A drone's landing leg is two thin plates that stand 40 mm apart. When the aircraft lands with some forward speed, the plates try to slide past each other. This part ties them together partway up the leg.

Its datum is its own centre, with x along the leg and y from plate to plate.

- Plates: 1.2 mm thick, inner faces at y = ±20 mm.
- Each plate has two slots, 2.2 mm wide with a straight length of 10 mm, centred at x = ±22 mm.
- Room along the leg: x = ±42 mm, between two spacers whose screws already clamp the plates together.
- Fore-and-aft load: 24 N at the foot of the leg.
- Nothing may stand proud of the plates' outer faces.
- As light as practical; outdoor use.
- 600 a year.

The screws nearby already clamp the two plates, so the web needs none of its own. It is trapped between the plates by four tabs, 10 mm wide, which pass through the slots and end flush: 40 + 2 × 1.2 = 42.4 mm over the tabs.

I rout it from 2 mm phenolic laminate, which enters the 2.2 mm slots with 0.2 mm of clearance. A body 76 mm long leaves 4 mm to the room limit at each end.

Along the leg, the way the plates slide, dry tabs are too loose to tie them. The slots' rounded ends let each tab move √(1.1² − 1²) = 0.46 mm either way, so the plates can slip about 0.9 mm past each other before the tabs bear. So I fill the slots round the tabs with two-part epoxy at assembly, wiped flush with the plates' outer faces. Tabs and slots are degreased first, and the screws nearby hold the plates still until it has set. After that the web comes out only by breaking the epoxy.

A round cutter can't leave a sharp inside corner. Small round reliefs beside each tab take its place, so the 40 mm shoulders sit flat on the plates. Three triangular windows cut weight. The cross-pieces left between them carry the shear and widen toward one plate and the other. About 9 mm of material remains along each plate, or 8 mm at the reliefs, with 4 mm at one end of the web and 5 mm at the other.

The part in FreeCAD (millimetres):

```python
"""Leg web. Centred in x and y; z = 0 is one face of the sheet, not its middle."""

import FreeCAD as App
import Part
from FreeCAD import Vector

SHEET, PLATE = 2, 1.2  # thickness of the web's laminate, and of each leg plate
LEG_GAP = 40
WEB_L = 76
WEB_TAB = 10
WEB_TAB_X = 22
RELIEF_R = 1.1
SIDES = (-1, 1)


def line(a, b):
    return Part.LineSegment(Vector(*a), Vector(*b)).toShape()


def arc(a, b, c):
    return Part.Arc(Vector(*a), Vector(*b), Vector(*c)).toShape()


def rounded_prism(points, radius):
    wire = Part.makePolygon([Vector(x, y, 0) for x, y in points + points[:1]])
    prism = Part.Face(wire).extrude(Vector(0, 0, SHEET))
    upright = [e for e in prism.Edges if e.BoundBox.ZLength > SHEET / 2]
    return prism.makeFillet(radius, upright)


# Counterclockwise: left end and lower side, then right end and upper side
edges = []
for v in SIDES:
    y = v * LEG_GAP / 2
    tip = y + v * PLATE
    edges.append(line((v * WEB_L / 2, -y, 0), (v * WEB_L / 2, y, 0)))
    at = (v * WEB_L / 2, y, 0)
    for s in SIDES:
        x = -v * s * WEB_TAB_X
        near, far = x + v * WEB_TAB / 2, x - v * WEB_TAB / 2
        relief = (near + 2 * v * RELIEF_R, y, 0)
        edges.append(line(at, relief))
        at = (far - 2 * v * RELIEF_R, y, 0)
        # cutter reliefs
        edges.append(arc(relief, (near + v * RELIEF_R, y - v * RELIEF_R, 0), (near, y, 0)))
        # epoxied into the plates' slots, whose round ends leave play
        edges.append(line((near, y, 0), (near, tip, 0)))
        edges.append(line((near, tip, 0), (far, tip, 0)))
        edges.append(line((far, tip, 0), (far, y, 0)))
        edges.append(arc((far, y, 0), (far - v * RELIEF_R, y - v * RELIEF_R, 0), at))
    edges.append(line(at, (-v * WEB_L / 2, y, 0)))

web = Part.Face(Part.Wire(edges)).extrude(Vector(0, 0, SHEET))

window = rounded_prism([(-10, -13), (11, 0), (-10, 13)], 2.5)
for x in (-24, 0, 24):
    web = web.cut(window.translated(Vector(x, 0, 0)))

result = web
Part.show(result)
```
